Design the left half of a toy robot's hollow neck, split on the robot's midplane; a right half closes on it with a 2.6 mm screw along the nod axis. That axis runs crosswise, 6 mm ahead of the vertical turning axis, and heights here count down from it. The head hangs on a lug 18 mm wide with an 8.6 mm bore and nods up by 16°. The torso holds the neck in two bores, 16.3 mm from 28.7 to 31.3 down and 11.3 mm from 38.2 to 40 down, and a drive ring grips an 11 mm spindle between them. A loose collar with a 23.2 mm bore sits from 24.7 to 28.7 down; it goes on from below, and a notch in its bore, 10.4 mm wide, reaches 13.5 mm behind the axis. The turn must end at 90° each way against a fixed face 4.05 mm ahead of the axis, 31 to 33.5 down, and at centre the neck presses a switch 12.2 mm behind the axis, 31.8 to 33.7 down, by 0.8 mm. A seven-core cable runs through. The drive gives 0.06 N m, and a child may pull the head with 90 N. We need 100,000 a year.

Splitting the neck lengthwise lets the cable and the head's lug be laid in before it closes, and makes each half a simple ABS moulding. The walls are 1.6 mm, so the 11 mm spindle keeps a 7.8 mm bore for the cable. Three places are thicker: the step in the collar, up to 3.8 mm where the bore slopes, the pivot's boss, 3 to 3.5 mm round the screw's hole, and the dowel's boss, which is solid and 4 to 4.3 mm across. They set the cooling time and may sink, the two bosses on the outer faces that they stand behind, so the first mouldings must be looked at there before the tool is passed.

Going down, the outside steps from 30 mm to 22.8 in the collar, 16 in the upper bearing, a flange of 19.5 and then the spindle. The flange takes the pull: 90 N on the ring between 16.3 and 19.5 mm is 1 MPa.

One lug on the flange does two jobs. It reaches 13 mm back, so it presses the switch by 0.8 at centre. This half of it is 4 mm wide, so after a quarter turn one way its flank lies on the fixed face.

At the top a cheek 29 mm across stands beside the head's lug. Its 8.1 mm boss is this side's half of the pivot and also takes the screw's thread. A 2.4 mm dowel lines up the halves.

CAD program (CadQuery, mm):

```python
"""Neck left. X runs back from the turning axis, Y up from the floor and Z left from the seam; the nod axis lies at X = -6, Y = 322."""

import math
import cadquery as cq

WALL = 1.6
DRAFT, RIB_DRAFT, END_TAPER = 1.0, 0.75, 4
SHUT_OFF = 3  # the lean of an opening's edge, where cavity and core shut on each other
PEG = 2.4
PILOT, PIVOT_BOSS, SPIGOT_D = 2.1, 8.1, 4.4  # the pivot screw's boss is the journal of a joint
SPIGOT = 1.0  # a boss enters the other half this far
NOD = (-6, 322)
NOD_RANGE = (0, 16)
COLLAR_LOW = 295.3
COLLAR_RING = 297.3
NECK_D, KNUCKLE_D, KNUCKLE_HALF, LUG_HALF = 30, 29, 20, 9
NECK_HUMP, NECK_HUMP_HALF = [(-6, 306), (14, 306), (15, 314, 4), (21.5, 321, 8), (19.5, 335, 8), (0, 339, 12), (-9, 333)], 13
SPINDLE, SPINDLE_END, FLANGE_D, FLANGE_Z, JOURNAL, COLLAR_BORE = 11, 280.5, 19.5, (288.4, 290.4), 16, 23.2
STOP_LUG = 13
STOP_LUG_HALF = 4
NECK_PEG = (13.5, 329)


def tan(angle):
    return math.tan(math.radians(angle))


def outline(points, by, z):
    """A counterclockwise outline at the height z, moved inward; a corner's third number is its radius."""
    at, n = [complex(*p[:2]) for p in points], len(points)
    sides = [at[(k + 1) % n] - at[k] for k in range(n)]
    ways = [s / abs(s) for s in sides]
    path = cq.Workplane("XY", origin=(0, 0, z))
    for k, point in enumerate(points):
        bend = ways[k] / ways[k - 1]
        turn = math.atan2(bend.imag, bend.real)
        p = at[k] + ways[k - 1] * complex(-math.tan(turn / 2), 1) * by
        if k == 0:  # the first corner is always sharp
            path = path.moveTo(p.real, p.imag)
        elif len(point) > 2:
            reach = (point[2] - by * math.copysign(1, turn)) * math.tan(abs(turn) / 2)
            start, end = p - ways[k - 1] * reach, p + ways[k] * reach
            middle = (start + end) / 2 - 1j * (end - start) / 2 * math.tan(turn / 4)
            path = path.lineTo(start.real, start.imag).threePointArc((middle.real, middle.imag), (end.real, end.imag))
        else:
            path = path.lineTo(p.real, p.imag)
    return path.close().val()


def flattened(solid):
    """A ruled loft with true planes for its flat sides."""
    straight = lambda edge: abs(edge.Length() - (edge.endPoint() - edge.startPoint()).Length) < 1e-6
    faces = []
    for face in solid.Faces():
        flat = face.geomType() == "BSPLINE" and all(map(straight, face.Edges()))
        faces.append(cq.Face.makeFromWires(face.outerWire()) if flat else face)
    return cq.Solid.makeSolid(cq.Shell.makeShell(faces))


def slab(points, z0, z1, t=0, draft=DRAFT, edge=0):
    """A body that narrows toward z1 by its draft, t inside the outline at the seam, with a round edge at z1."""
    rings = [outline(points, t + z * tan(draft), z) for z in (z0, z1)]
    body = cq.Workplane(obj=flattened(cq.Solid.makeLoft(rings, True)))
    return body.faces(">Z").edges().fillet(edge) if edge else body


def rect(x0, x1, y0, y1):
    return [(x0, y0), (x1, y0), (x1, y1), (x0, y1)]


def polar(centre, r, angle):
    return centre[0] + r * math.cos(math.radians(angle)), centre[1] + r * math.sin(math.radians(angle))


def turned(at, line):
    """An outline (radius, Z) revolved about an axis along Z."""
    return cq.Workplane("XZ", origin=(*at, 0)).polyline(line).close().revolve(360, (0, 0, 0), (0, 1, 0))


def post(at, d, z0, z1, draft=DRAFT, lead=0):
    """A boss or a core pin: d across at its tip z0, where it has its lead-in, and wider toward z1."""
    way, r = math.copysign(1, z1 - z0), d / 2
    tip = [(r - lead, z0), (r, z0 + way * lead)] if lead else [(r, z0)]
    return turned(at, [(0, z0), *tip, (r + abs(z1 - z0) * tan(draft), z1), (0, z1)])


def spun(line):
    """A line of (Y, radius) revolved about Y, with tapered ends."""
    rise = tan(END_TAPER)
    points = [(line[0][0] - rise * line[0][1], 0), *((y, -r) for y, r in line), (line[-1][0] + rise * line[-1][1], 0)]
    return cq.Workplane("YZ").polyline(points).close().revolve(360, (0, 0, 0), (1, 0, 0))


def window(points, high):
    """An opening in the rim. Its edges lean so that cavity and core shut on a slope."""
    return slab(points, -7, high, high * (tan(DRAFT) - tan(SHUT_OFF)), SHUT_OFF)


def neck_line():
    return [(SPINDLE_END, SPINDLE / 2), (FLANGE_Z[0] - 0.3, SPINDLE / 2), (FLANGE_Z[0], FLANGE_D / 2), (FLANGE_Z[1], FLANGE_D / 2), (FLANGE_Z[1] + 0.15, JOURNAL / 2), (COLLAR_LOW - 1.45, JOURNAL / 2),
            (COLLAR_LOW - 1.2, COLLAR_BORE / 2 - 0.2), (COLLAR_RING, COLLAR_BORE / 2 - 0.2), (COLLAR_RING + 0.25, NECK_D / 2), (312, NECK_D / 2)]


def neck_skin(t):
    """The neck's body, or what lies t under its surface."""
    bore = [(SPINDLE_END - 2, SPINDLE / 2 - t), (FLANGE_Z[0] + t, SPINDLE / 2 - t), (FLANGE_Z[1] + 0.5, JOURNAL / 2 - t), (COLLAR_LOW - 1.2 + t, JOURNAL / 2 - t),
            (COLLAR_RING + t, COLLAR_BORE / 2 - 0.2 - t), (COLLAR_RING + 0.1 + t + 0.5, NECK_D / 2 - t), (312 - t, NECK_D / 2 - t)]
    hump = slab(NECK_HUMP, -1.5 - t, NECK_HUMP_HALF - t, t, edge=5 - t)
    knuckle = post(NOD, KNUCKLE_D - 2 * t, KNUCKLE_HALF - t, -2.2 - t, lead=1.5 - 0.6 * t)
    return spun(bore if t else neck_line()).union(hump, clean=False).union(knuckle, clean=False)


def neck_openings():
    low, top = NOD[1] - 10.6, polar(NOD, 10.3, 90 - NOD_RANGE[1])
    return [window([(-32, low), (NOD[0] - 1, low), (top[0] - 4, top[1] + 1.15), polar(top, 30, 178 - NOD_RANGE[1])], LUG_HALF + 0.25), window(rect(-24, -14.9, 306, low + 1), 2.2)]


def pilot(at, mouth, deep):
    """The cored hole in which a screw cuts its thread; it runs deep from its mouth."""
    r = PILOT / 2
    return turned(at, [(0, mouth - 1), (r + 0.2, mouth - 1), (r + 0.2, mouth), (r, mouth + 0.3), (r - deep * tan(RIB_DRAFT), mouth + deep), (0, mouth + deep)])


# the room inside, which leaves the bosses of the dowel and the pivot screw
room = neck_skin(WALL)
for opening in neck_openings():
    room = room.union(opening, clean=False)
room = (
    room
    .cut(post(NECK_PEG, 4, -1, 69, RIB_DRAFT), clean=False)
    .cut(post(NOD, PIVOT_BOSS, -SPIGOT - 0.1, 69 - 0.1, RIB_DRAFT), clean=False)
)

# all that lies beyond the seam, but for the spigot
spigot = post(NOD, SPIGOT_D, -SPIGOT, 1, DRAFT, 0.3)
beyond = cq.Workplane("XY", origin=(0, 310, 0)).rect(100, 100).extrude(-20).cut(spigot)

# stop, and cam of the centre switch
stop = slab(rect(JOURNAL / 2, STOP_LUG + 1, FLANGE_Z[0] + 0.05, FLANGE_Z[1] - 0.05), 0, STOP_LUG_HALF).intersect(
    cq.Workplane("XZ", origin=(STOP_LUG - 7, 300, 0)).circle(7).extrude(20)
)

result = (
    neck_skin(0)
    .cut(room, clean=False)
    .cut(beyond, clean=False)
    .cut(pilot(NOD, -SPIGOT, KNUCKLE_HALF + SPIGOT - WALL), clean=False)
    .union(stop, clean=False)
    .union(post(NECK_PEG, PEG, -3, 1, 0, 0.3), clean=False)
)
```
